Design the tube that takes an air sample from a valve's outlet to the front canister's coupling. Datum: the tube's seat in the outlet fitting, x to the right, y toward the back, z up.

The outlet points straight down, and its fitting grips the first 7 mm. The coupling points straight up at x = 14, y = -59. The tube seats in it at z = -35, and its nut reaches up to z = -20.5. Both are compression fittings for 1.6 mm tube. On the way the tube passes the box's front wall, between y = -22 and -25, through an opening 4 mm wide centred on x = 14, z = -14. Two sheets form it: the floor's flange, to y = -23.5, has a notch open at the top, into which the tube is lowered; the cover outside it has a notch open at the bottom and is put on afterwards.

It is fitted to the outlet first, then lowered 20 mm into the coupling. The canister starts under vacuum, and the air goes to trace analysis, so the inside must be clean and small in volume. 60 a year.

The fittings ask for 1.6 mm tube, and trace analysis for a clean metal. I choose 316 steel with a 0.2 mm wall. The 1.2 mm bore holds only about 0.11 mL over the line's length of 102 mm.

Three square bends are enough: down from the outlet to z = -14, right to x = 14, forward through the wall, then down into the coupling. Turning sideways before the wall puts the tube in the middle of the opening, with 1.2 mm free on each side.

All bends have a 5 mm radius, about three tube diameters, so one former makes them. The straights follow from the fittings. The first is 9 mm, 2 more than the outlet grips. The last is 16 mm above its seat, so its bend begins 1.5 mm clear of the coupling's nut. Only 4 mm remain straight between the first two bends, which the bender's clamp must suit. The end runs straight down, in line with the move that seats it. The bent tube is passivated, then lined with fused silica.

CAD program (OpenSCAD, mm):

```openscad
// Gas line front.

$fn = 96;

BOX_Z = 212;
LINE_Z = 235;
LINE_D = 1.6;
LINE_WALL = 0.2;
LINE_BEND = 5;
SHELF_Z = 356;
CHANNELS = [-42, -14, 14, 42];
CHANNEL_Y = -55;
MANIFOLD = [110, 20, 30];
MANIFOLD_Z = SHELF_Z - MANIFOLD[2];
SENSOR_H = 21;
VALVE_H = 46;
FITTING_H = 17;
FITTING_GRIP = 7;
VALVE_Z = MANIFOLD_Z - SENSOR_H;
FITTING_Z = VALVE_Z - VALVE_H;
LINE_TOP = FITTING_Z - FITTING_H + FITTING_GRIP;
CAN_R = 114;
CAN_ANGLES = [180, 270, 90, 0];  // in the order of the channels
LINE_SEAT = 2;

function polar(r, angle) = [r * cos(angle), r * sin(angle)];

// Corners of a gas line, from the end that sits in the valve's fitting.
function line_path(channel) =
    let (
        can = polar(CAN_R, CAN_ANGLES[channel]),
        x = can[0] - CHANNELS[channel],
        y = can[1] - CHANNEL_Y,
        level = LINE_Z - LINE_TOP,
        corner = CAN_ANGLES[channel] % 180 == 0 ? [0, y] : [x, 0]
    )
    [
        [0, 0, 0],
        [0, 0, level],
        [corner[0], corner[1], level],
        [x, y, level],
        [x, y, BOX_Z + LINE_SEAT - LINE_TOP]
    ];

function unit(v) = v / norm(v);

// Direction of the leg that leaves corner k.
function leg(points, k) = unit(points[k + 1] - points[k]);

// Vector w turned by angle t in the plane from u to v, which are square to each other.
function turn(w, u, v, t) =
    w + (w * u) * (u * (cos(t) - 1) + v * sin(t))
      + (w * v) * (v * (cos(t) - 1) - u * sin(t));

// Cross axis w of the first leg, carried round the bends to leg k.
function carried(points, w, k) =
    k == 0 ? w
    : turn(carried(points, w, k - 1), leg(points, k - 1), leg(points, k), 90);

// Two triangles, clockwise seen from outside.
function quad(a, b, c, d) = [[a, b, c], [a, c, d]];

// Tube that starts downwards and follows points, with square bends of the given radius.
module tube(points, radius, d, wall) {
    steps = $fn / 4;
    last = len(points) - 1;
    ex = [1, 0, 0];
    ey = [0, -1, 0];

    // Each station is a centre and the two axes of its cross section.
    stations = [
        [points[0], ex, ey],
        for (k = [1 : last - 1])
            let (
                u = leg(points, k - 1),
                v = leg(points, k),
                a = carried(points, ex, k - 1),
                b = carried(points, ey, k - 1),
                centre = points[k] + radius * (v - u)
            )
            for (i = [0 : steps])
                let (t = 90 * i / steps)
                [
                    centre + radius * (u * sin(t) - v * cos(t)),
                    turn(a, u, v, t),
                    turn(b, u, v, t)
                ],
        [points[last], carried(points, ex, last - 1), carried(points, ey, last - 1)]
    ];
    end = len(stations) - 1;

    // Index of point j on the outer (0) or inner (1) circle of station s.
    function at(s, side, j) = (2 * s + side) * $fn + j % $fn;

    polyhedron(
        points = [
            for (s = stations, r = [d / 2, d / 2 - wall], j = [0 : $fn - 1])
                let (a = 360 * j / $fn)
                s[0] + r * (cos(a) * s[1] + sin(a) * s[2])
        ],
        faces = [
            for (s = [0 : end - 1], j = [0 : $fn - 1])
                each concat(
                    quad(at(s, 0, j), at(s + 1, 0, j), at(s + 1, 0, j + 1), at(s, 0, j + 1)),
                    quad(at(s, 1, j + 1), at(s + 1, 1, j + 1), at(s + 1, 1, j), at(s, 1, j))
                ),
            for (j = [0 : $fn - 1])
                each concat(
                    quad(at(0, 0, j), at(0, 0, j + 1), at(0, 1, j + 1), at(0, 1, j)),
                    quad(at(end, 1, j), at(end, 1, j + 1), at(end, 0, j + 1), at(end, 0, j))
                )
        ],
        convexity = 6
    );
}

tube(line_path(1), LINE_BEND, LINE_D, LINE_WALL);
```
